The chassis of a rack power unit is open at the top and rear, and this part has to close both and be earthed through its screws. With the datum at the middle of the chassis's underside, y towards the outlets, the chassis is 445 mm long, its top flanges lie at z = 42.4, its front face at y = 54, and a lip 20 mm high has its rear face at y = −52.8. The flanges offer M3 threads, each with its chamfered mouth, 3.4 mm across, 0.3 mm down in a 4.2 mm hole, at x = −213.5, −80.5, 15, 110.5 and 206 on y = 47, and at x = ±215.5 on y = −33 and 21; the lip has an M5 thread at x = −181, z = 12, which also takes the rack's earth wire. Units above and below leave 44.45 mm of height in all. Dry rooms; 20,000 a year.

Top and rear are one sheet with a single fold, so there is no seam along the rear edge and no second part to earth. I use 1.2 mm galvanised steel, blanked with its holes in a die, folded on a brake and powder coated. The outside then stands at 43.6 mm.

That height decides the screws. A pan head of 2.4 mm would reach 46 mm and foul the next unit, so the nine M3 holes are countersunk from outside. Each countersink is 6.3 mm across, which sinks the 5.6 mm head with its rim. The head is 1.65 mm high, so its tip comes 0.45 mm out below the sheet; it is 3.9 mm across there and goes into the flange's 4.2 mm hole. That is free for only 0.3 mm, so the last 0.15 mm of the tip, 3.3 mm across at most, goes into the thread's 3.4 mm mouth. The screw seats stay free of paint, and the heads earth the sheet.

The rear wall runs down to the underside and lies flat on the lip. A plain 6 mm hole there passes the M5 bonding screw, whose head may stand proud because nothing sits close behind.

The model, in CadQuery:

```python
"""Cover."""

import cadquery as cq

LENGTH, DEPTH, HEIGHT = 445, 108, 43.6
T, R = 1.2, 1.2  # sheet thickness and inside radius
END_X = LENGTH / 2
FRONT_Y = DEPTH / 2
REAR_Y = T - DEPTH / 2
COVER_SCREWS = [(x, 47) for x in [-213.5] + [-80.5 + 95.5 * k for k in range(4)]]
END_SCREWS = [(s * 215.5, y) for s in (-1, 1) for y in (-33, 21)]
FLAT_HEAD = {3: (5.6, 1.65), 4: (7.5, 2.2)}  # across and high: DIN 965
SINK = {d: (d + 2 * FLAT_HEAD[d][1], hole) for d, hole in ((3, 4.6), (4, 5.8))}  # countersink, which takes the head with its rim, and its hole
BOND_X, BOND_Z, BOND_HOLE = -181, 12, 6

cover = (
    cq.Workplane("YZ")
    .polyline([
        (REAR_Y - T, 0),
        (REAR_Y - T, HEIGHT),
        (FRONT_Y, HEIGHT),
        (FRONT_Y, HEIGHT - T),
        (REAR_Y, HEIGHT - T),
        (REAR_Y, 0),
    ])
    .close()
    .extrude(END_X, both=True)
)
cover = cover.edges(cq.selectors.NearestToPointSelector((0, REAR_Y - T, HEIGHT))).fillet(R + T)
cover = cover.edges(cq.selectors.NearestToPointSelector((0, REAR_Y, HEIGHT - T))).fillet(R)

cover = (
    cover.copyWorkplane(cq.Workplane("XY", origin=(0, 0, HEIGHT)))
    .pushPoints(COVER_SCREWS + END_SCREWS)
    .cskHole(SINK[3][1], SINK[3][0], 90)
)
cover = (
    cover.copyWorkplane(cq.Workplane("XZ", origin=(BOND_X, -FRONT_Y, BOND_Z)))
    .hole(BOND_HOLE)
)

result = cover
```
